A robot's bumper has a long arm along each flank. The arm needs something beside it to lean on when it is hit from the side, and something below it when it sags. This part does both, once on each side: 400 a year.

Datum: the underside of the steel deck, on the axis of a 6.6 hole through it. An M6 × 16 button screw comes down through the 3 mm deck. The deck ends 6.6 outboard of the axis. Beyond its edge the front cover's plastic wall hangs to 20 below the deck, its inner face at least 13.8 outboard of the axis.

The arm is a flat aluminium bar, 8 thick and 20 high. Its top edge is 24 below the deck and its lower edge 44 below. Its inner face runs 15.6 outboard of the axis. A rubber strip on its outer face hangs 2 below its lower edge. The arm slides 15 lengthwise whenever the bumper is pressed, and must move freely otherwise. The bumper rides on two rods 200 apart, held 115 ahead of the axis, and a hit on one front corner swings it about them. The floor is 70 below the deck; keep at least 15 clear of it.

Allow for a 100 N sideways push at the arm's mid height, 34 below the deck. Dust and grit are normal.

When the arm leans on this part it can slide along it, often with grit about, so I use acetal: it needs no grease and does not itself score the aluminium, though grit pressed into it can. Every feature is round, so it is turned from rod, tapped and parted off.

The shank is 25 in diameter, which leaves 3.1 to the arm. The bumper moves freely until a side hit closes that gap. A hit on one front corner closes it too, once that side is 3.1 × 200 / 115 = 5.4 further in than the other; the arm then slides along the post. 100 N at 34 below the deck gives 3,400 / 1,534 = 2.2 MPa at the root, so stiffness and a broad seat on the deck set the diameter, not strength. The seat overhangs the deck's outer edge by 5.4, but a side push bears on its inboard edge, a full 12 from the axis. The screw then pulls with about 3,400 / 12 = 283 N, which is little for 13 of M6 thread in acetal. The front cover is 1.3 from the shank, so the shank can't be much thicker.

At the foot a flange 40 in diameter and 4 thick reaches under the arm by 4.4. Its top is 45 below the deck, 1 under the arm, so it carries the arm only when that sags. It can't be wider: the rubber strip hangs 1 below the flange's top, and comes within 0.5 of its rim when the arm leans on the shank. The whole part is 49 long and stays 21 above the floor. The M6 thread is 15 deep, and the screw uses 13 of it.

The part in CadQuery (millimetres):

```python
"""Rail post."""

import cadquery as cq

BUMPER_Z = 36
RAIL = (8, 20)
RAIL_POST_D = 25
RAIL_POST_FOOT = (40, 4)
DECK_Z = 70

ledge, r, foot = BUMPER_Z - RAIL[1] / 2 - 1 - DECK_Z, RAIL_POST_D / 2, RAIL_POST_FOOT[0] / 2

post = (
    cq.Workplane("XZ")
    .moveTo(0, 0)
    .lineTo(r - 0.5, 0)
    .lineTo(r, -0.5)
    .lineTo(r, ledge + 1)
    .tangentArcPoint((r + 1, ledge), relative=False)
    .lineTo(foot - 0.5, ledge)
    .lineTo(foot, ledge - 0.5)
    .lineTo(foot, ledge - RAIL_POST_FOOT[1])
    .lineTo(0, ledge - RAIL_POST_FOOT[1])
    .close()
    .revolve(360, (0, 0, 0), (0, 1, 0))
    .faces(">Z")
    .workplane(origin=(0, 0, 0))
    .hole(6, 15)
    .faces(">Z")
    .workplane(origin=(0, 0, 0))
    .hole(5, 19)
)

result = post
```
